This part covers a round robot vacuum cleaner, under its lid. Datum: centre on the floor; y rearward, z up (mm).

- It stands on the chassis at z 27: radius 149.5 at the rear, 139 behind the bumper. 2.9 mm screws come from below at z 50: (±66.5, −107.5), (±133, 6.5), (±60, 101).
- The lid's underside is at z 73, and its ribs reach down to z 69. It turns on 2 mm pins at y 122, z 71.7, and opens to 102 degrees; there its edge, 209 from the pins, takes 20 N. Magnets 6 x 2 meet it at (±60, −76).
- A front panel screws on at (±76, −97) and (0, −113). A key bezel, 20.4 x 41, passes through at (0, −87.5); 2.2 mm screws hold it from below at (15, −97.5) and (−15, −77.5), against z 64.5.
- The dust bin drops in: x ±58, y −45 to 48.5 at its foot, z 13.4 to 65, sides leaning 1 degree, with a lip of 1.6 round its rim. It stands on the chassis' soft inlet lip, its spout in the inlet; its rear outlet, at z 52, stays open and meets the fan's gasket.
- Fan air leaves at the rear. A 13.6 x 9 window sits there at z 54.5.
- Wheel hoods reach z 66.7.
- Obstacle sensors look out through the front wall at the nose and 69 degrees to either side of it, up to z 62.8. Bumper paddles pass through at 32 degrees to either side, up to z 57.1. A switch panel, 21 wide, stands in the rear wall at (−121, 82), from z 27 to 57.
- 100,000 a year.

Lid, hoods and bin fix the deck: 2.2 mm thick, from z 66.8 to 69. Deck, walls and bin well are one ABS moulding, so the bin finds its place in the deck without adding up tolerances. Inlet and fan sit on the chassis, so there the joint between the shells adds its own, which the soft inlet lip and the fan's gasket take up.

The well is an open sleeve with 1.7 mm walls. Ribs guide the bin closely below z 54; above, they and the front wall slope outward by 15 degrees to lead it in.

The hinge needs no side cores. Each of its six knuckles is a saddle open upward beside a bridge open downward, so cavity and core form the eye between them. The open lid leans with its heel on a wall under the deck. 20 N x 209 mm over a lever of 14 mm is 300 N there, so gussets and two ribs tie that wall to deck and well.

Eight rows of slots, 2.3 mm high, let the air out. One slide at the rear forms them and the window's opening.

The model, in CadQuery:

```python
"""Upper housing."""

import math
import cadquery as cq

SIDES = (1, -1)  # left, right
WALL, THIN = 2.2, 1.5  # shells, small mouldings
DRAFT, SHUT_OFF = 0.6, 3.5  # of walls; of the edges along which the halves of a mould close on each other
COVE, THIN_COVE, RIB_COVE = WALL / 2, THIN / 2, 0.5  # inside corners: of shells, of small mouldings, at ribs and lips
BIG, SMALL = 2.9, 2.2  # tapping screws
PILOT = {BIG: 2.3, SMALL: 1.75}
CLEAR = {BIG: 3.4, SMALL: 2.7}
BOSS = {BIG: 6, SMALL: 4.8}
PIN = 2
BODY_R = 149.5
NOSE_R = 139
FLANGE = 18
SEAM = 27
DECK = 69
TOP = 76
CEILING = DECK - WALL
REAR_TOP = 75  # the rim of the rear shell
GAP = 2.5  # the bumper ends so far ahead of the middle, and the rear shell begins so far behind it
SHOULDER = (124, -13)  # the rear shell runs forward to here
SHELL_SCREWS = [(s * x, y) for x, y in ((66.5, -107.5), (133, 6.5), (60, 101)) for s in SIDES]
SHELL_SEAT = 50  # where the housing's bosses stand on the chassis' screw wells
GRILLE_Z, GRILLE_PITCH, GRILLE_SLOT = 31, 3.8, 2.3
GRILLE_ROWS = (39, 42, 45, 49, 49, 45, 42, 39)  # half the angle of each slot
EYE = (13.6, 9)
EYE_Z = 54.5
LID_R = 140.3
LID_T = 3
LID_SEAM = -87.5
LID_UNDER = TOP - LID_T
HINGE_Y = 122
HINGE_Z = 71.7
KNUCKLE_R = 2.5
LID_OPEN = 102
KNUCKLES = ((18.5, 22.5, 26.5), (32.5, 36.5, 40.5), (54.5, 50.5, 46.5))  # along x; each is a saddle and a bridge, and all bear 20 N on the open lid's edge
HEEL = (13, 15)  # the lid's heel bears on its stop so far from the pins
MAGNETS, MAGNET, MAGNET_GAP = [(s * 60, -76) for s in SIDES], (6, 2), 1.4  # the lid lifts with 4 N
PANEL_SCREWS, PANEL_SEAT = [(76, -97), (-76, -97), (0, -113)], CEILING + 0.4
BEZEL = (20.4, 41)
KEY_BOARD_Z = 63
KEY_SCREWS = [(15, -10), (-15, 10)]
PADDLE_Z = 52.5
PADDLE_H = 4.6
STATIONS = (0, 69, -69)
HOLDER_TOP = 62.8
BIN_X = 58
BIN_Y = (-45, 48.5)
BIN_Z = (13.4, 65)
BIN_LIP = 1.6
BIN_DRAFT = 1
FUNNEL_Z = 54
FUNNEL = 15
MOUTH = (40, 13)
MOUTH_Y = 53.8
MOUTH_Z = 51.7
MOUTH_RIM = 4.5
FAN_Y = 98
PANEL_AT = -124
PANEL_R = BODY_R - WALL - 0.9
PANEL = (21, 30, 1.8)


def sin(angle):
    return math.sin(math.radians(angle))


def cos(angle):
    return math.cos(math.radians(angle))


def lean(height, draft=DRAFT):
    return abs(height) * math.tan(math.radians(draft))


def outline(*corners, plane="XY"):
    """A closed wire through corners (x, y), or (x, y, r) where the corner is rounded."""
    points = [cq.Vector(corner[0], corner[1]) for corner in corners]
    wire = cq.Workplane(plane)
    for k, (corner, point) in enumerate(zip(corners, points)):
        r = corner[2] if len(corner) > 2 else 0
        start = point
        if r:
            back, on = (points[k - 1] - point).normalized(), (points[(k + 1) % len(points)] - point).normalized()
            half = back.getAngle(on) / 2
            start, end = point + back * (r / math.tan(half)), point + on * (r / math.tan(half))
            middle = point + (back + on).normalized() * (r / math.sin(half) - r)
        wire = wire.lineTo(start.x, start.y) if k else wire.moveTo(start.x, start.y)
        if r:
            wire = wire.threePointArc((middle.x, middle.y), (end.x, end.y))
    return wire.close()


def span(x0, x1, y0, y1):
    return cq.Workplane("XY").moveTo((x0 + x1) / 2, (y0 + y1) / 2).rect(x1 - x0, y1 - y0)


def belt(*circles, plane="XY"):
    """The wire of a belt round circles (x, y, r), given anticlockwise."""
    ways = []
    for a, b in zip(circles, circles[1:] + circles[:1]):
        ways.append(math.degrees(math.atan2(b[1] - a[1], b[0] - a[0]) - math.acos((a[2] - b[2]) / math.dist(a[:2], b[:2]))))
    wire = cq.Workplane(plane)
    for k, (x, y, r) in enumerate(circles):
        sweep = (ways[k] - ways[k - 1]) % 360
        start, middle, end = [(x + r * cos(way), y + r * sin(way)) for way in (ways[k - 1], ways[k - 1] + sweep / 2, ways[k])]
        wire = (wire.lineTo(*start) if k else wire.moveTo(*start)).threePointArc(middle, end)
    return wire.close()


def slab(face, z0, z1):
    return face.extrude(z1 - z0).translate((0, 0, z0))


def tower(face, root, tip, draft=DRAFT):
    """A drafted extrusion: the face lies at the height root, and narrows toward tip."""
    body = face.extrude(abs(tip - root), taper=draft)
    return (body if tip > root else body.mirror("XY")).translate((0, 0, root))


def cone(d0, d1, z0, z1):
    return cq.Workplane(obj=cq.Solid.makeCone(d0 / 2, d1 / 2, abs(z1 - z0), cq.Vector(0, 0, z0), cq.Vector(0, 0, z1 - z0)))


def post(d, root, tip, draft=DRAFT):
    """A drafted boss, d across at its tip."""
    return cone(d + 2 * lean(tip - root, draft), d, root, tip)


def core_pin(d, mouth, floor, draft=DRAFT):
    """A drafted hole, d across at its mouth."""
    return cone(d, d - 2 * lean(floor - mouth, draft), mouth, floor)


def pilot(screw, mouth, floor):
    return core_pin(PILOT[screw], mouth, floor)


def rib(a, b, thick, root, tip):
    """A drafted rib from a to b, so thick at its tip."""
    grow = lean(tip - root)
    body = tower(cq.Workplane("XY").rect(math.dist(a, b) + 2 * grow, thick + 2 * grow), root, tip)
    angle = math.degrees(math.atan2(b[1] - a[1], b[0] - a[0]))
    return body.rotate((0, 0, 0), (0, 0, 1), angle).translate(((a[0] + b[0]) / 2, (a[1] + b[1]) / 2, 0))


def turned(*profile):
    """A profile of (r, z) corners revolved about z."""
    return outline(*profile, plane="YZ").revolve(360, (0, 0, 0), (0, 1, 0))


def along_x(corners, x0, x1):
    """An outline of (y, z) extruded along x."""
    return outline(*corners, plane="YZ").extrude(x1 - x0).translate((x0, 0, 0))


def along_y(corners, y0, y1):
    """An outline of (x, z) extruded along y."""
    return outline(*corners, plane="XZ").extrude(y0 - y1).translate((0, y0, 0))


def both_sides(body):
    return body.newObject(body.vals() + body.mirror("YZ").vals())


def at_points(places, body):
    return cq.Workplane("XY").pushPoints(places).eachpoint(lambda loc: body.val().moved(loc))


def at_bearings(angles, body):
    """Copies of features that are drawn at the nose."""
    return body.newObject([shape.rotate(cq.Vector(0, 0, 0), cq.Vector(0, 0, 1), angle) for angle in angles for shape in body.vals()])


def upright(places, high=20):
    """A test for tall edges that stand at places (x, y)."""
    def test(edge):
        middle = edge.Center()
        return any(math.dist((middle.x, middle.y), place) < 1.5 for place in places) and edge.BoundingBox().zlen > high

    return test


def rooted(body, z, r):
    """A wall, rib or boss with a fillet round its root, and a sole that lies in the plate that it hangs from at the height z."""
    box = body.val().BoundingBox()
    sole = cq.Workplane("XY").moveTo(box.center.x, box.center.y).rect(box.xlen + 2 * r + 0.4, box.ylen + 2 * r + 0.4)
    whole = body.union(slab(sole, z, z + 0.3))
    underside = whole.faces("|Z").filter(lambda face: abs(face.Center().z - z) < 0.01).val()
    return whole.newObject([edge for wire in underside.innerWires() for edge in wire.Edges()]).fillet(r)


PAN_PARTING = FLANGE + 1.5


def rear_sector(inset=0):
    """All that lies behind the slanted ends of the rear shell."""
    slope = (GAP - SHOULDER[1]) / (BODY_R - SHOULDER[0])
    y = SHOULDER[1] + inset * math.hypot(1, slope)
    far = y + slope * (180 - SHOULDER[0])
    plan = outline((-SHOULDER[0], y), (SHOULDER[0], y), (180, far), (180, 180), (-180, 180), (-180, far))
    return tower(plan, 0 if inset else PAN_PARTING, 100)


WELL_Z = BIN_Z[0] + 1.2
MAGNET_Z = DECK + 0.2 - MAGNET_GAP - MAGNET[1]  # in the deck


def wall_r(r, z):
    return r - lean(z - SEAM)


def bin_well(grow):
    """The room in the well (grow 0), or its outside. Its front wall slopes in, and the fan's gasket pushes the bin against it."""
    play, foot = grow + lean(DECK - BIN_Z[0], BIN_DRAFT) + BIN_LIP + 0.6, BIN_Y[0] - 0.1 - grow
    knee, top = foot - lean(FUNNEL_Z - BIN_Z[0], BIN_DRAFT), DECK + 1
    x, y0, y1, r = BIN_X + play + 2, BIN_Y[0] - play, BIN_Y[1] + play + 1.5, 8 + play
    plan = outline((-x, y0, r), (x, y0, r), (x, y1, r), (-x, y1, r))
    side = [(foot, BIN_Z[0]), (knee, FUNNEL_Z), (knee - lean(top - FUNNEL_Z, FUNNEL), top), (FAN_Y, top), (FAN_Y, BIN_Z[0])]
    return tower(plan, DECK, WELL_Z if grow else WELL_Z - 1, BIN_DRAFT).intersect(along_x(side, -BODY_R, BODY_R))


def bin_guides():
    """Ribs at the sides and the back of the well. Their sloping tops lead the spout into the inlet, and keep the bin off the fan's gasket."""
    side, back = BIN_X + 0.35, BIN_Y[1] + 0.35

    def slope(face, depth):
        knee = face + lean(FUNNEL_Z - BIN_Z[0], BIN_DRAFT)
        return [(face, BIN_Z[0]), (knee, FUNNEL_Z), (knee + lean(DECK - FUNNEL_Z, FUNNEL), DECK), (face + depth, DECK), (face + depth, BIN_Z[0])]

    guides = rib((41, back), (41, back + 4.4), 1.1, WELL_Z, DECK - 1).intersect(along_x(slope(back, 8), 0, BIN_X))
    for y in (BIN_Y[0] + 18, BIN_Y[1] - 18):
        guides = guides.union(rib((side, y), (side + 5, y), 1.1, WELL_Z, DECK - 2).intersect(along_y(slope(side, 8), *BIN_Y)))
    return both_sides(guides)


def notch(half, top, y0=-NOSE_R - 5, y1=-NOSE_R + 6, foot=SEAM - 1):
    """An opening from the lower edge of the housing's walls."""
    return tower(span(-half, half, y0, y1), foot, top, 3)


def heel(reach):
    """Where a point of the lid's underside, so far behind the pins, lies when the lid is open: (y, z)."""
    rise = LID_UNDER - HINGE_Z - 0.02
    return HINGE_Y + reach * cos(LID_OPEN) + rise * sin(LID_OPEN), HINGE_Z - reach * sin(LID_OPEN) + rise * cos(LID_OPEN)


STOP_Y, PIN_ROOM = heel(HEEL[0])[0] + 0.11, PIN / 2 + 0.1


def pin_room(xs, way):
    """The room for a hinge pin: in the saddle, open upward (way 1), or under the bridge, open downward (way -1). Saddle and bridge meet on a slant."""
    end, far, grow = HINGE_Z - way * PIN_ROOM, HINGE_Z + way * 8, lean(8, SHUT_OFF)
    room = [(HINGE_Y - PIN_ROOM - 0.1, far), (HINGE_Y + PIN_ROOM + 0.1, far), (HINGE_Y + PIN_ROOM, end, PIN_ROOM - 0.02), (HINGE_Y - PIN_ROOM, end, PIN_ROOM - 0.02)]
    x0, x1 = sorted((xs[1], xs[1 - way] + math.copysign(0.8, xs[1 - way] - xs[1])))
    return along_x(room, 0, LID_R).intersect(tower(span(x0 - grow, x1 + grow, FAN_Y, LID_R), far, end - way, SHUT_OFF))


def lid_stop():
    """The wall under the deck that the lid's heel leans on, with the knuckles, its gussets, and two ribs that run to the bin's well."""
    (tip_y, tip_z), wide = heel(HEEL[1]), KNUCKLES[2][0] + 0.6
    wall = [(STOP_Y, DECK - 0.5), heel(HEEL[0]), (tip_y, tip_z), (tip_y - 1.4, tip_z), (tip_y - 1.55, DECK - 0.5)]
    slope = along_x([(tip_y - 1, tip_z + 0.3), (tip_y - 1, DECK), (tip_y - 20, DECK), (tip_y - 20, CEILING - 1.2)], -wide, wide)
    stop = along_x(wall, -wide - 1, wide + 1).intersect(tower(span(-wide, wide, FAN_Y, LID_R), DECK, tip_z - 1))
    for x in (0, *(s * KNUCKLES[k][1] for k in (0, 2) for s in SIDES)):
        stop = stop.union(rib((x, tip_y - 19), (x, tip_y), 1.3, CEILING + 1, tip_z).intersect(slope))
    stop = stop.union(both_sides(rib((KNUCKLES[1][1], BIN_Y[1] + 5.8), (KNUCKLES[1][1], tip_y - 0.7), 1.4, CEILING + 1, tip_z + 0.3)))
    corners = [(x, tip_y - 1.5) for x in (0, *(s * xs[1] for xs in KNUCKLES for s in SIDES))]
    stop = stop.edges().filter(upright(corners, 5)).fillet(THIN_COVE)
    stop = stop.union(slab(span(-wide - 1, wide + 1, BIN_Y[1] + 5, STOP_Y - 0.5), CEILING, DECK - 0.3))
    # The roots of wall and ribs, without the slab's own rim
    roots = cq.selectors.BoxSelector((-wide - 0.4, BIN_Y[1] + 5.5, CEILING - 0.01), (wide + 0.4, STOP_Y, CEILING + 0.01))
    stop = stop.edges(roots).fillet(RIB_COVE)
    for xs in KNUCKLES:
        knuckle = belt((HINGE_Y, HINGE_Z, KNUCKLE_R), (STOP_Y - 1, CEILING - 3.3, 0.7), plane="YZ")
        stop = stop.union(both_sides(knuckle.extrude(max(xs) - min(xs)).translate((min(xs), 0, 0))))
    for xs in KNUCKLES:
        for way in (1, -1):
            stop = stop.cut(both_sides(pin_room(xs, way)))
    return stop


def grille():
    """Exhaust slots and the rear window's opening."""
    slots, start = cq.Workplane("XZ", origin=(0, 160, 0)), EYE[0] / 2 + 2
    for row, angle in enumerate(GRILLE_ROWS):
        z, end = GRILLE_Z + row * GRILLE_PITCH, BODY_R * sin(angle)
        if z > EYE_Z - EYE[1] / 2 - 2:
            slots = slots.pushPoints([(s * (start + end) / 2, z) for s in SIDES]).rect(end - start, GRILLE_SLOT)
        else:
            slots = slots.moveTo(0, z).rect(2 * end, GRILLE_SLOT)
    eye = cq.Workplane("XZ", origin=(0, 160, EYE_Z)).rect(*EYE).extrude(70).edges("|Y").fillet(1.5)
    return slots.extrude(70).union(eye).cut(core_pin(2 * (BODY_R - WALL - 0.3), SEAM, DECK))


inner, edge = BODY_R - WALL, wall_r(BODY_R, REAR_TOP)
# The outside of the side wall, from its foot over the raised rim down to the gutter
rear = turned((0, SEAM), (BODY_R, SEAM), (edge, REAR_TOP, 0.8), (edge - 1.6, REAR_TOP, 0.6), (edge - 4.9, DECK, 5.5), (0, DECK))
rear_room = turned((0, SEAM - 1), (inner + lean(1), SEAM - 1), (wall_r(inner, DECK + 1.6), DECK + 1.6, RIB_COVE), (inner - 1.3, DECK + 1.6, RIB_COVE), (inner - 3.8, CEILING), (0, CEILING))
mid_wall = turned((0, SEAM), (inner + 0.8, SEAM), (inner + 0.3, DECK + 2), (inner - 1.7, DECK + 2), (inner - 4.2, CEILING + 0.6), (0, CEILING + 0.6))
key_screws = [(x, LID_SEAM + y) for x, y in KEY_SCREWS]

housing = rear.intersect(rear_sector()).cut(slab(span(-170, 170, -170, GAP), DECK, 90))
housing = housing.union(core_pin(2 * (NOSE_R - 0.1), SEAM, DECK))
housing = housing.edges().filter(upright([(s * 138.6, -3.8) for s in SIDES])).fillet(COVE)
rear_room = rear_room.intersect(rear_sector(WALL)).cut(slab(span(-170, 170, -170, GAP + WALL), CEILING, 90))
nose_room = core_pin(2 * (NOSE_R - WALL + 0.1), SEAM - 1, CEILING).faces(">Z").edges().fillet(COVE)
housing = housing.cut(rear_room.add(nose_room))
housing = housing.edges().filter(upright([(s * 147.1, 4.2) for s in SIDES])).fillet(RIB_COVE)

# Well for the bin
housing = housing.union(rooted(bin_well(1.7), CEILING, COVE)).cut(bin_well(0)).union(bin_guides())
guide_roots = [(s * x, y) for x, y in ((41, 52.7), (62.7, BIN_Y[0] + 18), (62.7, BIN_Y[1] - 18)) for s in SIDES]
housing = housing.edges().filter(upright(guide_roots)).fillet(RIB_COVE)

# Slot for the lid's heel
heel_slot = slab(span(-67, 67, STOP_Y, BODY_R), CEILING - 0.5, DECK + 1)
housing = housing.cut(heel_slot.intersect(slab(cq.Workplane("XY").circle(LID_R + 1.2), SEAM, TOP)))
housing = housing.union(lid_stop())

# Bosses and ribs
housing = (
    housing
    .union(at_points(SHELL_SCREWS, rooted(post(BOSS[BIG] + 0.3, CEILING + 1, SHELL_SEAT), CEILING, RIB_COVE)))
    .union(at_points(key_screws, post(BOSS[SMALL], CEILING + 1, KEY_BOARD_Z + THIN)))
    .union(at_points(key_screws, post(BOSS[SMALL], DECK - 1, LID_UNDER - 0.3)))
    .union(at_points(MAGNETS, post(MAGNET[0] + 3, CEILING + 1, MAGNET_Z - 1.6)))
)
wall_rib = tower(span(-1, 1, -inner - 0.6, -inner + 2.8), DECK + 3, SEAM + 1.5).intersect(mid_wall)
housing = housing.union(at_bearings([180 + s * a for a in range(6, 50, 10) for s in SIDES], wall_rib))
panel_rib = tower(span(8.8, 10.4, -PANEL_R - 2, 3.5 - PANEL_R), DECK + 3, SEAM + PANEL[1] + 0.2).intersect(mid_wall)
housing = housing.union(at_bearings([PANEL_AT], both_sides(panel_rib)))  # they keep the switch panel down
for a, b, reach in (((62, 101), (104.8, 101), inner - 5), ((84, -50), (112.5, -78.5), NOSE_R - 5)):  # the fillets of the deck's ribs end short of the wall
    body = rib(a, b, 1.1, DECK - 0.3, CEILING - 5)
    filleted = rooted(body, CEILING, RIB_COVE).intersect(slab(cq.Workplane("XY").circle(reach), SEAM, DECK))
    housing = housing.union(both_sides(body.add(filleted)))

# Openings for sensors, paddles, switch panel and fan duct
housing = (
    housing
    .cut(at_bearings(STATIONS, notch(20, HOLDER_TOP + 0.2)))
    .cut(at_bearings((32, -32), notch(14.6, PADDLE_Z + PADDLE_H + 0.9, y1=-NOSE_R + 7)))
    .cut(at_bearings([PANEL_AT], notch(10, SEAM + PANEL[1] - 1.5, -BODY_R - 4, -PANEL_R + 1.7)))
    .cut(notch(29, MOUTH_Z + MOUTH[1] / 2 + MOUTH_RIM + 1, BIN_Y[1] - 1, MOUTH_Y + 6.5, WELL_Z - 1))
    .cut(grille())
)

# Key panel, magnets and screws
housing = (
    housing
    .cut(slab(cq.Workplane("XY").moveTo(0, LID_SEAM).slot2D(BEZEL[1] + 0.4, BEZEL[0] + 0.4, 90), CEILING - 1, DECK + 1))
    .cut(slab(cq.Workplane("XY").pushPoints(PANEL_SCREWS).circle(CLEAR[SMALL] / 2), CEILING - 1, DECK + 1))
    .cut(slab(cq.Workplane("XY").pushPoints(PANEL_SCREWS).circle(BOSS[SMALL] / 2), CEILING - 1, PANEL_SEAT))
    .cut(at_points(MAGNETS, core_pin(MAGNET[0] + 0.2, DECK, MAGNET_Z)))
    .cut(at_points(SHELL_SCREWS, pilot(BIG, SHELL_SEAT, CEILING)))
    .cut(at_points(key_screws, pilot(SMALL, KEY_BOARD_Z + THIN, LID_UNDER - 1.5)))
)

result = housing
```
